After its magnets are glued on, a servo rotor of about 4 kg has to be balanced for 3,000 rpm, and neither magnets nor laminated iron may be cut. Something at each end of the core must provide metal to remove. It sits on a ground shaft of 36.04 mm, against the end of the core, whose magnets reach out to a diameter of 65.6 mm. A glass band is wound over the magnets and should find support beyond their ends. The part must not draw the magnets' field across from pole to pole, must stay tight at 100 °C, and should add little inertia. Two go in a motor, 1,200 a year.

Steel would short the magnets at their ends, so the plate is aluminium 6061-T6, which is also light. A plain ring turned from bar is all the job asks for.

The outside is 65.6 mm, level with the magnets, so the band runs on over it without a step. At 5 mm thick it has room for drilled cuts: one hole 6 mm across and 3 deep, 28 mm from the axis, takes off 0.23 g, or 6.4 g mm.

The bore is 35.96 mm, 0.08 under the shaft. Aluminium grows more than steel, and warming by 80 K costs about 0.033 mm of that grip, so some 0.047 mm is left when hot. Chamfers of 0.5 mm ease the plate onto the shaft and keep a sharp edge off the glass band.

CAD program (FreeCAD, mm):

```python
"""Balancing plate."""

import FreeCAD as App
import Part
from FreeCAD import Vector

BREAK = 0.5
MAGNET_D = 65.6
CORE_BORE_D, CORE_GRIP = 36, 0.04
BALANCE_D, BALANCE_T, BALANCE_GRIP = MAGNET_D, 5, 0.08
BALANCE_BORE_D = CORE_BORE_D + CORE_GRIP - BALANCE_GRIP

plate = Part.makeCylinder(BALANCE_D / 2, BALANCE_T)
plate = plate.cut(Part.makeCylinder(BALANCE_BORE_D / 2, BALANCE_T))
plate = plate.Solids[0]
plate = plate.makeChamfer(BREAK, [e for e in plate.Edges if isinstance(e.Curve, Part.Circle)])

result = plate
Part.show(result)
```
